The first pass of a pipe mill pinches flat strip and draws it in before any forming starts. This is its lower, driven roll. We build 20 machines a year with one each.

The strip is prepainted steel, 153.5 × 0.5 mm, and runs centred on the roll. Its underside passes 27.5 mm above the shaft's axis. The paint must not be marked.

The roll slides onto a 32 mm shaft seat that sticks out from its bearings. Measured from the strip's middle, a spacer of 45 mm outside diameter bears on the roll at +90 mm, and a ring nut of the same diameter clamps it at −90 mm. A round-ended key 10 mm wide and 32 mm long, centred on the strip, stands 3 mm out of the shaft and passes on about 33 N m.

Expect 500 N between the rolls (estimate), 55 rpm and 2,000 hours a year, running dry. Fitters take the roll off by hand on site.

Flat strip needs a flat roll, so this is a plain cylinder, 54.9 mm in diameter and 180 mm wide. Its surface lies 0.05 mm below the strip's nominal path. At 55 rpm it runs at π × 0.0549 × 55 = 9.5 m/min.

The width fills the space between spacer and nut and leaves 13 mm beyond each edge of the strip. The rims are rounded to 2 mm, out where the paint never reaches them.

The roll runs dry against steel strip all shift, so it is D2 tool steel, turned, hardened and then ground. Grinding gives the smooth, true face that painted strip needs.

The 32 mm bore has a 1 mm lead-in at both ends, which helps the fitter slide the roll on. A 10 mm keyway runs the full length. Above it 8.1 mm of steel remains. The key's side is straight over 22 mm and sees 33,000 / 16 / (22 × 3) = 31 MPa, so the key can be much shorter than the roll.

The part in FreeCAD (millimetres):

```python
"""Lower roll 1."""

import FreeCAD as App
import Part
from FreeCAD import Vector

PIPE_D = 45
PIPE_Z = 260
PIPE_R = PIPE_D / 2
PASS_LINE = PIPE_Z - PIPE_R
ROLL_PLAY = 0.05
LOWER_Z = 210
SEAT_D = 32
KEY_W = 10
KEYWAY_DEPTH = 3.3
KEY_R = 0.5
WIDE_ROLL, RIM_R = 180, 2
X = Vector(1, 0, 0)


def both(size):
    return (-size / 2, size / 2)


def through_bore(d, span, lead=0.5):
    """A bore on the axis with a lead-in at both mouths."""
    start, end = span
    bore = Part.makeCylinder(d / 2, end - start, X * start, X)
    near = Part.makeCone(d / 2 + lead, d / 2 - lead, 2 * lead, X * start, X)
    far = Part.makeCone(d / 2 - lead, d / 2 + lead, 2 * lead, X * (end - 2 * lead), X)
    return [bore, near, far]


def keyway(d, width, span):
    """A DIN 6885 keyway toward +z in a bore."""
    top = d / 2 + KEYWAY_DEPTH
    slot = Part.makeBox(span[1] - span[0], width, top, Vector(span[0], -width / 2, 0))
    corners = [
        e for e in slot.Edges
        if abs(e.CenterOfMass.z - top) < 0.01 and abs(abs(e.CenterOfMass.y) - width / 2) < 0.01
    ]
    return slot.makeFillet(KEY_R, corners)


def roll(radius, width):
    """A keyed roll with rounded rims."""
    piece = Part.makeCylinder(radius, width, X * (-width / 2), X)
    rims = [e for e in piece.Edges if isinstance(e.Curve, Part.Circle)]
    piece = piece.makeFillet(RIM_R, rims)
    for tool in through_bore(SEAT_D, both(width), 1):
        piece = piece.cut(tool)
    return piece.cut(keyway(SEAT_D, KEY_W, both(width)))


throat = PASS_LINE - LOWER_Z
result = roll(throat - ROLL_PLAY, WIDE_ROLL)
Part.show(result)
```
